Where a 22 mm torch cable enters a robot's hollow tool axis, it bends over the edge and would rub on a steel gear sleeve that turns behind it. Something fixed has to take that rubbing: it sits in a 45.6 mm bore in the aluminium wrist, which opens into the cable's channel at 0 mm and meets a shaft seal at 4 mm depth, while the sleeve, 41 mm inside and 45 mm outside, begins at 3.5 mm. The channel is only 42 mm wide, so the bore runs on 1 mm into both its cheeks and ends there on two narrow ledges. The cable sweeps to and fro with every bend of the wrist, grease is near, and 400 a year are needed.

The cable's jacket should slide without wearing, so the bush is acetal. A ring this simple is turned from tube, and a mould would not pay at 400 a year.

Its bore is 40 mm, 1 mm less than the sleeve's. The bush therefore stands 0.5 mm proud all round, and the cable lies on plastic before it can touch the turning steel. A 22 mm cable still has ample room.

It is 4 mm long. Pressed in from the seal's side as far as the ledges, before seal and sleeve go in, it ends at 3 mm depth, stays 0.5 mm short of the sleeve and 1 mm short of the seal, and stands 1 mm out into the channel, so the cable meets the bush before the aluminium edge. The outside is 0.1 mm over the bore, a press that soft acetal takes up without screws or glue. All edges have a 0.8 mm chamfer, which eases pressing in and spares the jacket.

The model, in OpenSCAD:

```openscad
// Wrist bush. z = 0 is its end in the channel, 1 mm outside the bore's mouth; +z leads into the bore.

$fn = 180;

TOOL_BORE = 41;
WALL_BORE = 45.6;
BUSH_L = 4;
CHAMFER = 0.8;

module wrist_bush() {
    outside = (WALL_BORE + 0.1) / 2;
    inside = (TOOL_BORE - 1) / 2;  // keeps the bent torch cable off the gear's sleeve

    rotate_extrude()
        polygon([
            [inside + CHAMFER, 0],
            [outside - CHAMFER, 0],
            [outside, CHAMFER],
            [outside, BUSH_L - CHAMFER],
            [outside - CHAMFER, BUSH_L],
            [inside + CHAMFER, BUSH_L],
            [inside, BUSH_L - CHAMFER],
            [inside, CHAMFER]
        ]);
}

wrist_bush();
```
